The robot swims by swinging two flexible blades from side to side. Design the blade; ten a year.

It is fixed to an upright bar, 6 mm wide and 28 mm tall, standing 24 mm aft of the hub that swings it. Measured from the bar's foot on its centre line, two 1.7 mm screws pass through at heights of 7 and 21 mm. A clamp plate covers the bar's full face on the other side of the blade. From the plate, two PA12 ribs, 1.2 mm wide and 1.5 mm thick, run aft along the blade's upper and lower edges for 70% of their length. They lie against the blade and are not bonded to it.

The hub turns 39° at about 140° a second, then rests. The blade should yield by a few millimetres under the water's push, so that it drives water aft, and spring back. It works in sea water at 2 °C.

The blade has to be springy, thin and easy to replace, which points to flat film. PET sheet, 0.3 mm thick, is laser-cut to outline with its two holes, so no tooling is needed.

The root is a 6 × 28 mm strip that matches the bar. From there the blade widens aft to about 75 mm at its trailing edge, 60 to 72 mm behind the bar, which puts most of its area where the swing is fastest. Its free area is about 31 cm².

Some 66 mm from the hub, it moves at 0.16 m/s. The push is then about ½ × 1,030 × 0.16² × 1.2 × 0.0031 = 0.05 N. Taken at the root's 28 mm width, 40 mm out, the film bends by 0.05 × 40³ / (3 × 3,000 × 0.063) = 5.6 mm, as asked, but only when the water pushes it away from the clamp's ribs.

On the opposite stroke it is pressed against them. The two ribs add 2 × 1.2 × 1.5³ / 12 = 0.675 mm⁴ of PA12 at about 1,700 MPa, and the blade yields only 0.05 × 40³ / (3 × (3,000 × 0.063 + 1,700 × 0.675)) = 0.8 mm. That misses the few millimetres asked. A thinner film wouldn't help, since the ribs alone hold the bend to 0.05 × 40³ / (3 × 1,700 × 0.675) = 0.9 mm. The clamp's designer is therefore asked to leave off both ribs, flush with the plate's edge, which makes it a plain 6 × 28 mm plate. With that plate the blade yields 5.6 mm both ways, and its own outline and holes stay the same. The model below draws only the blade.

The holes are 2 mm for the 1.7 mm screws. The two outer corners are rounded to 2 mm. Thrust still needs a tank test.

The part in CadQuery (millimetres):

```python
"""Tail fin, drawn lying flat: x runs aft from the bar's centre line, y up from the bar's foot."""

import cadquery as cq

SMALL_CLEAR = 2.0
FIN_BAR_W = 6
FIN_ROOT = 28
TAIL_L = 72
TAIL_UP = 34
TAIL_DOWN = 12
TAIL_T = 0.3
FIN_SCREWS = (7, 21)
TAIL_CORNERS = [(-FIN_BAR_W / 2, 0), (FIN_BAR_W / 2, 0), (TAIL_L - 12, -TAIL_DOWN), (TAIL_L, FIN_ROOT + TAIL_UP), (FIN_BAR_W / 2, FIN_ROOT), (-FIN_BAR_W / 2, FIN_ROOT)]

fin = (
    cq.Workplane("XY")
    .polyline(TAIL_CORNERS)
    .close()
    .pushPoints([(0, w) for w in FIN_SCREWS])
    .circle(SMALL_CLEAR / 2)
    .extrude(TAIL_T / 2, both=True)
    .edges("|Z")
    .filter(lambda e: e.Center().x > FIN_BAR_W)
    .fillet(2)
)

result = fin
```
